- Job: closes the battery opening under a delivery robot and carries the pack. A depot fitter changes it from below with one hand tool.
- Datum: robot's centre line and drive axle, +y forward.
- Opening: 166 × 156 mm, centred at y = 9, in a flat steel underside.
- Four M5 button-head screws (head 9.5 mm) stay in that underside at (±92, -30) and (±92, 74).
- The pack rises 10 mm behind its place, then slides forward on to a plug. It must not fit the wrong way round.
- A tray and two straps stand on the hatch, with M4 screws from above at (±45, -49) and (±45, 77).
- Finger access to the pack's tray at (±30, 14).
- Behind, a caster swings in a round opening that reaches y = -80.
- Load: pack of 3.7 kg, three times its weight in shocks. 300 a year.

The slide on to the plug suggests the fastening: four keyholes, so the screws are only slackened and never lost. Each has an 11 mm hole that passes the head and a 5.5 mm slot that runs 10 mm back from it. The screws are not centred on the opening, so a hatch turned round won't go on.

The plate is 206 × 170 mm. It laps the opening by 20 mm at the sides and 7 mm at the ends, and stops 4 mm short of the caster's opening. It is laser cut from 3 mm S235 and tapped in a jig.

In a shock the pack pulls with 109 N, half on each side, 47 mm from the screws. That is 2.6 N m on a 146 × 3 mm section, beside a finger hole, or 12 MPa. The thickness really serves the M4 threads, which get four turns. Two 24 mm holes take the fingers.

The part in CadQuery (millimetres):

```python
"""Battery hatch."""

import cadquery as cq

CLEAR = {3: 3.4, 4: 4.5, 5: 5.5, 6: 6.6}
SIDES = {"right": 1, "left": -1}
BATTERY_Y = 14
STRAP_X = 45
STRAP_SCREW_Y = 63
SLIDE, KEYHOLE_D, HATCH_SCREW_AT, GRIP_D, GRIP_X = 10, 11, [(92, -30), (92, 74)], 24, 30
BAY_Y = BATTERY_Y - SLIDE / 2
HATCH, HATCH_T, HATCH_CORNER = (206, 170), 3, 6


def grid(w, h, x=0, y=0):
    """The four corners of a hole pattern about (x, y)."""
    return [(x + i * w / 2, y + j * h / 2) for j in (-1, 1) for i in (1, -1)]


def both_sides(*points):
    """Each point on the right, and its twin on the left."""
    return [(s * x, y) for x, y in points for s in SIDES.values()]


STRAP_HOLES, GRIP_HOLES = grid(2 * STRAP_X, 2 * STRAP_SCREW_Y, 0, BATTERY_Y), both_sides((GRIP_X, BATTERY_Y))
BASE_TAPS = {5: both_sides(*HATCH_SCREW_AT)}
HATCH_TAPS = {4: STRAP_HOLES}

hatch = (
    cq.Workplane("XY", origin=(0, BAY_Y, 0))
    .box(*HATCH, HATCH_T, centered=(True, True, False))
    .edges("|Z")
    .fillet(HATCH_CORNER)
    .faces(">Z")
    .workplane(origin=(0, 0, 0))
    # keyholes
    .pushPoints([(x, y + SLIDE / 2) for x, y in BASE_TAPS[5]])
    .slot2D(SLIDE + CLEAR[5], CLEAR[5], 90)
    .cutThruAll()
    .pushPoints([(x, y + SLIDE) for x, y in BASE_TAPS[5]])
    .hole(KEYHOLE_D)
    .pushPoints(GRIP_HOLES)
    .hole(GRIP_D)
)

for d, points in HATCH_TAPS.items():
    hatch = hatch.pushPoints(points).hole(d)

result = hatch
```
